The electrical cabinet at the back of a machine opens with two doors that meet in the middle. This is the right-hand one as seen from the machine's front; from behind, its hinges are on the left.

The datum is the opening's middle, with heights above the floor.
- Post: inner face 465 mm from the middle. The door must lie flush with its rear face.
- Members behind the door, set back by 1.5 mm: the lower one ends at 180 mm, the upper one starts at 761.5 mm. The door closes against both.
- A fixed panel starts at 778 mm. The other door stops 1.5 mm beyond the middle.
- Two surface hinges, at 260 and 680 mm, with M4 screws 14 mm from the post and 24 mm apart in height.
- Behind each hinge, a steel rib 6 mm thick and 440 mm long, welded across the door's inner face. Its M4 threads take the hinge screws.
- Cam latch for a 22 mm hole with flats, 60 mm from the middle, 738 mm high.
- Bow handle with M4 holes 96 mm apart.
- Earth stud M4 at 405 mm, 460 mm high.
- 150 a year.

Flush with the post and lying on members 1.5 mm back, the door has to be 1.5 mm sheet. DC01 is laser-cut and folded, and powder coated once the ribs are welded on.

It covers 160 to 775 mm in height, so it overlaps the lower member by 20 mm and the upper one by 13.5 mm. These overlaps are its stops. Along its folded edges it leaves 3 mm to the post and 3 mm to the other door. Above and below the folds the sheet ends at the bend lines, which leaves 6 mm to the post and, as the other door's sheet ends 4.5 mm from the middle there too, 9 mm between the doors.

A flat sheet of this size would flap, so both upright edges are folded in to a depth of 20 mm. The folds end 20 mm above the lower member and 3 mm below the upper one, so that the door can close.

The latch hole is 22.3 mm with flats 20.3 mm apart, which keep the latch's body from turning. The handle stands upright in line with it, centred at 600 mm. The hinge screws pass through 4.5 mm holes into the ribs, and a 4 mm hole takes the earth stud. The inner face is masked round the stud before coating, so that the earth lug lies on bare metal.

The part in build123d (millimetres):

```python
"""Right door."""

from build123d import *

RIGHT = (1, 0, 0)
BACK = (0, 1, 0)
FRONT = (0, -1, 0)
UP = (0, 0, 1)
SIDES = (-1, 1)
CLEAR = {3: 3.4, 4: 4.5, 5: 5.5, 6: 6.6}
WIDTH = 1070
SKIN = 1.5
POST = 70
MEMBER = 40
OPENING = WIDTH - 2 * POST
CABINET_BOTTOM = 140
LINE_HEIGHT = 800
RAIL_H = 80
BELT_T = 2
ROLLER = 70
ROLLER_Z = LINE_HEIGHT - BELT_T - ROLLER / 2
DECK_Z = ROLLER_Z + RAIL_H / 2
DOOR_EARTH_X = 405
POST_EARTHS = {"door": 460, "panel": 490, "backplate": 520}
DOOR_ENDS, DOOR_GAP, DOOR_HINGES = (160, 775), 3, (260, 680)
HINGE_SCREWS = [(14, z) for z in (-12, 12)]
LATCH_AT, LATCH_HOLE, LATCH_FLATS = (60, 738), 22.3, 20.3
HANDLE_Z = 600
HANDLE_CENTRES = 96
SILL_Z = DECK_Z - SKIN - MEMBER / 2
BELOW_FACE = (Align.CENTER, Align.CENTER, Align.MAX)
CUT = Mode.SUBTRACT


def at(origin, z=UP, x=None):
    """A place whose z axis points along z, and its x axis along x."""
    return Location(Plane(origin, x_dir=x or (BACK if abs(z[0]) > 0.9 else RIGHT), z_dir=z))


def block(xs, ys, zs, mode=Mode.ADD):
    """A box between two values on each axis; a single number is a width about the origin."""
    spans = [sorted(s) if isinstance(s, tuple) else (-s / 2, s / 2) for s in (xs, ys, zs)]
    with Locations(tuple((a + b) / 2 for a, b in spans)):
        Box(*(b - a for a, b in spans), mode=mode)


def holes(points, out, d, depth, lead_in=0):
    """Holes into the face that looks along out."""
    with Locations(*[at(p, out) for p in points]):
        Cylinder(d / 2, depth, align=BELOW_FACE, mode=CUT)
        if lead_in:
            Cone(d / 2, d / 2 + lead_in, lead_in, align=BELOW_FACE, mode=CUT)


def flange(start, out, rise, width, height, t):
    """A right-angle fold and its leg. start: middle of the edge where the bend begins, on the sheet's outer face; height: from that face."""
    with BuildPart() as fold:
        with BuildSketch(Plane(start, x_dir=out, z_dir=Vector(out).cross(Vector(rise)))):
            with BuildLine():
                RadiusArc((0, 0), (2 * t, 2 * t), -2 * t)
                Polyline((2 * t, 2 * t), (2 * t, height), (t, height), (t, 2 * t))
                RadiusArc((t, 2 * t), (0, t), t)
                Line((0, t), (0, 0))
            make_face()
        extrude(amount=width / 2, both=True)
    return fold.part


side = 1

bend, edges = 2 * SKIN, (DOOR_GAP / 2, OPENING / 2 - DOOR_GAP)
low, high = CABINET_BOTTOM + MEMBER + 20, SILL_Z - MEMBER / 2 - DOOR_GAP
with BuildPart() as sheet:
    block((side * (edges[0] + bend), side * (edges[1] - bend)), (0, SKIN), DOOR_ENDS)
    for way, x in zip(SIDES, edges):
        add(flange((side * (x - way * bend), SKIN, (low + high) / 2), (side * way, 0, 0), FRONT, high - low, 20, SKIN))
    holes([(side * (OPENING / 2 - x), SKIN, z + dz) for z in DOOR_HINGES for x, dz in HINGE_SCREWS], BACK, CLEAR[4], SKIN)
    holes([(side * LATCH_AT[0], SKIN, HANDLE_Z + s * HANDLE_CENTRES / 2) for s in SIDES], BACK, CLEAR[4], SKIN)
    holes([(side * DOOR_EARTH_X, SKIN, POST_EARTHS["door"])], BACK, 4, SKIN)  # for the earth stud
    with BuildSketch(at((side * LATCH_AT[0], 0, LATCH_AT[1]), BACK)):
        Circle(LATCH_HOLE / 2)
        Rectangle(LATCH_FLATS, 2 * LATCH_HOLE, mode=Mode.INTERSECT)
    extrude(amount=SKIN, mode=CUT)

result = sheet.part
```
